Under each motor of a spraying drone a nozzle hangs clear of the pod. This part carries it and guides its hose. Depths are below the pod's floor.

- At the top it is glued into a socket with a 16.1 mm bore, 32 mm deep.
- The nozzle has a 13.9 mm stem, 18 mm long, that goes up inside, and a shoulder above its 62 mm long body. A 2.9 mm tapping screw from the side holds the stem, 5 mm above the shoulder.
- The spray tip must hang at least 140 mm down.
- A 6 mm hose arrives from the hub's side, sloping down, and plugs into the top of the stem.
- Expect a sideways knock of 50 N at the tip, and pesticide all day.
- 1,200 a year.

Socket and stem ask for 16 mm outside and 14 mm inside, which is a stock tube with a 1 mm wall. In 6061-T6, anodised, it stands the spray and needs only sawing, one slot and one hole.

At 96 mm long it puts the nozzle's tip 158 mm below the pod. The hose enters through a slot, 20 by 8 mm, centred 62 mm down on the hub's side. That is 20 mm below the socket's mouth and 6 mm above the nozzle's stem, so the 6 mm hose can slope in and turn down. The long slot gives it room for that bend.

The slot is also the weakest section. A 50 N knock acts 106 mm below its upper end: 5.3 N m. With the slot cut out, the section modulus is about 97 mm³, so the stress is about 55 MPa.

The screw's 3.1 mm hole goes through one wall only, a quarter turn from the slot.

The model, in FreeCAD:

```python
"""Drop rod. Its lower end is at z = 0 and the pod's floor at z = 96; the hub's side is -x."""

import FreeCAD as App
import Part
from FreeCAD import Vector

ROD_D, ROD_WALL, ROD_LONG = 16, 1, 96
ROD_PORT, ROD_SLOT = 62, (20, 8)  # where the hose goes in
ROD_SCREW, ROD_SCREW_HOLE = 91, 3.1  # clears a 2.9 tapping screw


def barrel(d, start, end):
    """A cylinder between two points."""
    way = end - start
    return Part.makeCylinder(d / 2, way.Length, start, way)


def plain_tube(d, wall, length):
    outside = Part.makeCylinder(d / 2, length)
    return outside.cut(Part.makeCylinder(d / 2 - wall, length))


def upright_slot(z, long, wide):
    """A slot's face on the YZ plane, with its length along z."""
    r = wide / 2
    low, high = z - long / 2 + r, z + long / 2 - r
    a, b = Vector(0, r, low), Vector(0, r, high)
    c, d = Vector(0, -r, high), Vector(0, -r, low)
    edges = [
        Part.LineSegment(a, b).toShape(),
        Part.Arc(b, Vector(0, 0, high + r), c).toShape(),
        Part.LineSegment(c, d).toShape(),
        Part.Arc(d, Vector(0, 0, low - r), a).toShape(),
    ]
    return Part.Face(Part.Wire(edges))


rod = plain_tube(ROD_D, ROD_WALL, ROD_LONG)

# the hose's way in
port = upright_slot(ROD_LONG - ROD_PORT, *ROD_SLOT).extrude(Vector(-ROD_D, 0, 0))
rod = rod.cut(port)

screw_z = ROD_LONG - ROD_SCREW
rod = rod.cut(barrel(ROD_SCREW_HOLE, Vector(0, 0, screw_z), Vector(0, -ROD_D, screw_z)))

result = rod
Part.show(result)
```
